Under the centre frame of a toy quadcopter hangs a 46 g battery pack, 56 mm long, 30 mm wide and 14.5 to 15.6 mm thick, which a child pushes in from the tail and pulls out by hand. This piece holds it. Taking the frame's flat underside as zero height, four bosses for 1.4 mm screws end there at (±18.8, ±11.3) mm, and two rails at the same height roof the pack. Four 6 mm posts hang 7 mm down at 28.6 mm radius on the diagonals and must stay free. In the worst landing the pack presses down with about 26 N, and the ground rises to 34 mm below the frame. The pack must not slide out in flight. We need 60,000 a year.

The pack's thickness varies by 1.1 mm, so a fixed lip would jam or rattle. I mould the tray in ABS, with its catch as a spring in its own floor.

The bay is 31 mm wide, 16 mm high and 56.4 mm long, closed at the nose. Behind it a tongue 18 mm wide and 1.5 mm thick carries a rounded hump about 3 mm high. A 15 mm pack presses it down by 15 + 3 − 16 = 2 mm. The slope is 24° going in and 50° coming out, so the pack enters more easily than it leaves. At the hump, 14.7 mm from its root, the tongue has 3 × 2200 × 5.06 / 14.7³ = 10.5 N/mm if the root is rigid; the floor's own give may halve that. With friction of 0.3, a 15 mm pack then takes some 27 to 55 N to pull out unless the tongue is pressed down, which is too much for a child. The tongue must be thinned from 1.5 to 1.1 mm before the mould is cut. That gives 4 N/mm at most and a pull of up to 22 N, to be tried with real packs. The tongue's end is also the thumb tab.

Walls are 1.1 mm, with five ribs round them for the landing load. The screws pass through ears on a 1.6 mm rim that ties into the ribs. Windows open the floor and lower edges, and the edges that the pack's nose meets are bevelled so that it doesn't catch.

CAD program (build123d, mm):

```python
"""Battery tray, where it sits in the craft: the frame's underside is at z = 62.8, and the tail lies toward +y."""

import math
from build123d import *

ARM_Z = 66
WALL = 1.2
DRAFT = 1
ARM = 4
SCREW_CLEAR = 1.6
SOCKET = ARM + 2 * WALL
FRAME_BOTTOM = ARM_Z - SOCKET / 2
FIX_X = 18.8
FIX_Y = 11.3
BAY_W, BAY_L, BAY_H = 31, 56.4, 16              # takes packs 14.5 to 15.6 thick
TRAY_T, TRAY_RIB, TRAY_MOUTH, TRAY_EAR, TRAY_EAR_W, TRAY_RIM_X = 1.1, 0.7, 30, 1.6, 4.2, 17.7
PACK_Z = FRAME_BOTTOM - BAY_H
TRAY_RIBS_Y, TRAY_WINDOW, TRAY_PAD = (-27, -14.6, 0, 14.6, 27), (10.6, 21), (14, 28.4)
NOTCH_X, NOTCH_Y, NOTCH_H, TRAY_BEVEL = 8.4, (1.6, 10.6), 7, (1.2, 0.5)     # bevel: length and depth, on each edge that the pack's nose meets
TONGUE_W, TONGUE_T, TONGUE_ROOT, TONGUE_SLIT = 18, 1.5, 17, 1.2      # the sprung tongue that keeps the pack in
CATCH_H, CATCH_R, CATCH_BACK, CATCH_LEAD = 3.5, 1.9, 50, 24     # its hump: height before rounding, crest's radius, and the slopes out and in


def tan(degrees):
    return math.tan(math.radians(degrees))


def polar(r, degrees):
    return r * math.cos(math.radians(degrees)), r * math.sin(math.radians(degrees))


def face_of(points, plane=Plane.XY):
    """A polygon on a plane."""
    return Face(Wire.make_polygon([plane.from_local_coords(tuple(p)) for p in points]))


def slab(x0, x1, y0, y1, z0, z1):
    return Solid.make_box(x1 - x0, y1 - y0, z1 - z0, Plane((x0, y0, z0)))


def tray_box(grown, y0, y1, top=FRAME_BOTTOM):
    """The battery's bay from y0 to y1, so much larger at its floor and sides, wider toward the top."""
    x, floor = BAY_W / 2 + grown, PACK_Z - grown
    lean = (top - floor) * tan(DRAFT / 2 + 0.1)
    with BuildPart() as box:
        with BuildSketch(Plane.XY.offset(floor)):
            with Locations((0, (y0 + y1) / 2)):
                Rectangle(2 * x, y1 - y0)
        with BuildSketch(Plane.XY.offset(top)):
            with Locations((0, (y0 + y1) / 2)):
                Rectangle(2 * (x + lean), y1 - y0 + 2 * lean)
        loft(ruled=True)
        fillet(box.edges().filter_by(Axis.Y).group_by(Axis.Z)[0], 0.8 + grown)
    return box.part


def tongue_line(under):
    """Corners of the tongue's top, or so much under it: root, the hump's foot, its crest, and the tip."""
    crest = BAY_L / 2 + CATCH_H / tan(CATCH_BACK)
    half_turn, half_peak = math.radians(CATCH_BACK + CATCH_LEAD) / 2, CATCH_BACK - CATCH_LEAD
    dy, dz = polar(under / math.cos(half_turn), half_peak / 2 - 90)
    tip_y, tip_z = polar(under, -90 - CATCH_LEAD)
    return [(TONGUE_ROOT, PACK_Z - under), (BAY_L / 2 + under * tan(CATCH_BACK / 2), PACK_Z - under), (crest + dy, PACK_Z + CATCH_H + dz),
            (crest + (CATCH_H + 0.3) / tan(CATCH_LEAD) + tip_y, PACK_Z - 0.3 + tip_z)]


def make_tongue():
    """A spring of 5 to 10 N/mm at its hump. A pack 15 thick presses it down 2 as it passes."""
    with BuildPart() as tongue:
        with BuildSketch(Plane.YZ) as side:
            Polygon(*tongue_line(TONGUE_T), *tongue_line(0)[::-1], align=None)
            fillet(side.vertices().sort_by(Axis.Y)[-1], CATCH_R)
            fillet(side.vertices().sort_by_distance((*tongue_line(TONGUE_T)[2], 0))[0], CATCH_R - TONGUE_T)
        extrude(amount=TONGUE_W / 2, both=True)
    return tongue.part


def tray_notches():
    """Four windows round the tray's lower edges; in the walls, each has a bevel toward the pack's nose."""
    (run, depth), wall, outside = TRAY_BEVEL, BAY_W / 2, BAY_W / 2 + TRAY_T + TRAY_RIB + 1
    with BuildPart() as notches:
        with BuildSketch(Plane.XY.offset(PACK_Z - TRAY_T - TRAY_RIB)) as plan:
            for front, back in (NOTCH_Y, (-NOTCH_Y[1], -NOTCH_Y[0])):
                Polygon((NOTCH_X, front), (wall, front), (wall + depth, front + run), (outside, front + run), (outside, back), (NOTCH_X, back), align=None)
            fillet(plan.vertices().group_by(Axis.X)[0], 1.2)
            mirror(about=Plane.YZ)
        extrude(amount=TRAY_T + TRAY_RIB + NOTCH_H, taper=DRAFT / 2 + 0.1)
    return notches.part


def floor_bevels():
    """On the front edge of each window in the tray's floor."""
    (run, depth), wide = TRAY_BEVEL, BAY_W / 2 - 0.9
    edges = [(-TRAY_WINDOW[1] / 2, -TRAY_WINDOW[0] / 2, TRAY_WINDOW[0] / 2), *((y, *span) for y in (NOTCH_Y[0], -NOTCH_Y[1]) for span in ((NOTCH_X, wide), (-wide, -NOTCH_X)))]
    return [Solid.extrude(face_of([(y - run, PACK_Z), (y + 0.1, PACK_Z - depth), (y + 1.5, PACK_Z - depth), (y + 1.5, PACK_Z)], Plane.YZ.offset(x0)), (x1 - x0, 0, 0)) for y, x0, x1 in edges]


end, under = BAY_L / 2, PACK_Z - TRAY_T
with BuildPart() as tray:
    add(tray_box(TRAY_T, -end - TRAY_T, TRAY_MOUTH))
    for y in TRAY_RIBS_Y:
        add(tray_box(TRAY_T + TRAY_RIB, y - TRAY_T / 2, y + TRAY_T / 2))
    with BuildSketch(Plane.XY.offset(under)):
        RectangleRounded(*TRAY_PAD, 2)
    extrude(amount=-TRAY_RIB)
    add(slab(-TONGUE_W / 2 - TONGUE_SLIT, TONGUE_W / 2 + TONGUE_SLIT, TRAY_RIBS_Y[3], TONGUE_ROOT, PACK_Z - TONGUE_T, PACK_Z))
    # An ear for each screw, on a rim that ties it to the ribs
    with BuildSketch(Plane.XY.offset(FRAME_BOTTOM - TRAY_EAR)) as ears:
        with GridLocations(0, 2 * FIX_Y, 1, 2):
            SlotCenterToCenter(2 * FIX_X, TRAY_EAR_W)
        Rectangle(2 * TRAY_RIM_X, 2 * TRAY_RIBS_Y[3] + TRAY_T)
        fillet([v for v in ears.vertices() if abs(abs(v.X) - TRAY_RIM_X) < 0.01 and abs(v.Y) < TRAY_RIBS_Y[3]], 1)
        with GridLocations(2 * FIX_X, 2 * FIX_Y, 2, 2):
            Circle(SCREW_CLEAR / 2, mode=Mode.SUBTRACT)
    extrude(amount=TRAY_EAR)
    add(tray_box(0, -end, end + 5), mode=Mode.SUBTRACT)
    # Five windows, and the tongue between its slits
    with BuildSketch(Plane.XY.offset(PACK_Z)):
        RectangleRounded(*TRAY_WINDOW, 1.5)
        with Locations((0, TONGUE_ROOT)):
            Rectangle(TONGUE_W + 2 * TONGUE_SLIT, TRAY_MOUTH, align=(Align.CENTER, Align.MIN))
    extrude(amount=-TRAY_T - TRAY_RIB, mode=Mode.SUBTRACT)
    add([*tray_notches().solids(), *floor_bevels()], mode=Mode.SUBTRACT)
    add(make_tongue())

result = tray.part
```
